Four legs carry the live shelf of a plasma cleaner and insulate it from the earthed chamber floor: 750 V at 50 kHz. Design the leg. Heights count from its foot.

Below, it stands on an earthed collar 14 mm across, from which a nose 5.9 mm wide rises 3 mm. It must lift off freely, and no air may be trapped round the nose.

Above, the aluminium shelf's underside is at 25.5 mm. An M4 screw comes down through the shelf and reaches 9 mm into the leg. The screw is live.

The legs stand at x ±53, y ±60 mm from the shelf's centre. Shelf and work put about 3 N on each. The shelf heats from 25 to 250 °C while the floor stays below 100 °C, in oxygen plasma at low pressure. With 150 machines a year, 600 legs are needed.

An insulator that touches a 250 °C shelf in oxygen plasma points to alumina. At 600 a year a press die pays, so the post is dry pressed with a blind hole in each end, then fired. It is 20 mm across.

Ceramic takes no good thread. A slot, 3.5 mm high and cut before firing, lets an M4 nut slide in from the side, under a 4.5 mm roof. The screw's hole is 10.5 mm deep, 1.5 mm more than the screw reaches.

The socket below is 3.5 mm deep. Between it and the screw's hole, 25.5 - 10.5 - 3.5 = 11.5 mm of solid ceramic parts live metal from earth.

The socket is 7 mm wide, which leaves 0.55 mm round the nose. The hot shelf needs that: each post moves outward by 80 x 0.000024 x 225 = 0.43 mm. A groove 2 mm wide and 1 mm deep vents the socket.

CAD program (build123d, mm):

```python
"""Post."""

from build123d import *

UP = (0, 0, 1)
DOWN = (0, 0, -1)
BACK = (0, 1, 0)
RIGHT = (1, 0, 0)
CUT = Mode.SUBTRACT
CLEAR = {3: 3.4, 4: 4.5, 5: 5.5, 6: 6.6}
NUT = {4: (7, 3.2), 5: (8, 4.7), 6: (10, 5.2)}  # ISO 4032
POST_D = 20
POST_H = 25.5
POST_EDGE = 0.5
POST_BORE, POST_ROOF, POST_PLAY = 10.5, 4.5, 0.3  # depth of the screw's blind hole, and of the slot for its nut
POST_SOCKET, POST_VENT = (7, 3.5), (2, 1)  # 11.5 of solid ceramic part the socket from the live screw


def facing(point, way=UP, across=None):
    return Plane(origin=point, z_dir=way, x_dir=across or (BACK if way[0] else RIGHT))


def at(point, way=UP, across=None):
    """The place of a piece whose own z axis points along way."""
    return Location(facing(point, way, across))


def span(size, middle=0):
    return middle - size / 2, middle + size / 2


def block(xs, ys, zs, mode=Mode.ADD):
    with Locations((min(xs), min(ys), min(zs))):
        Box(*(abs(b - a) for a, b in (xs, ys, zs)), align=Align.MIN, mode=mode)


def rods(d, starts, way, length, mode=Mode.ADD):
    with Locations(*[at(p, way) for p in starts]):
        Cylinder(d / 2, length, align=(Align.CENTER, Align.CENTER, Align.MIN), mode=mode)


def drill(d, starts, way, depth):
    rods(d, starts, way, depth, CUT)


with BuildPart() as post:
    rods(POST_D, [(0, 0, 0)], UP, POST_H)
    chamfer(post.edges().filter_by(GeomType.CIRCLE), POST_EDGE)
    drill(CLEAR[4], [(0, 0, POST_H)], DOWN, POST_BORE)
    with BuildSketch(Plane.XY.offset(POST_H - POST_ROOF)):  # the nut slides in from the rear
        with Locations((0, POST_D / 2 - 1)):
            SlotCenterToCenter(POST_D, NUT[4][0] + POST_PLAY, rotation=90)
    extrude(amount=-NUT[4][1] - POST_PLAY, mode=CUT)
    drill(POST_SOCKET[0], [(0, 0, 0)], UP, POST_SOCKET[1])
    block(span(POST_VENT[0]), (0, POST_D), (0, POST_VENT[1]), CUT)  # vents the socket to the rear

result = post.part
```
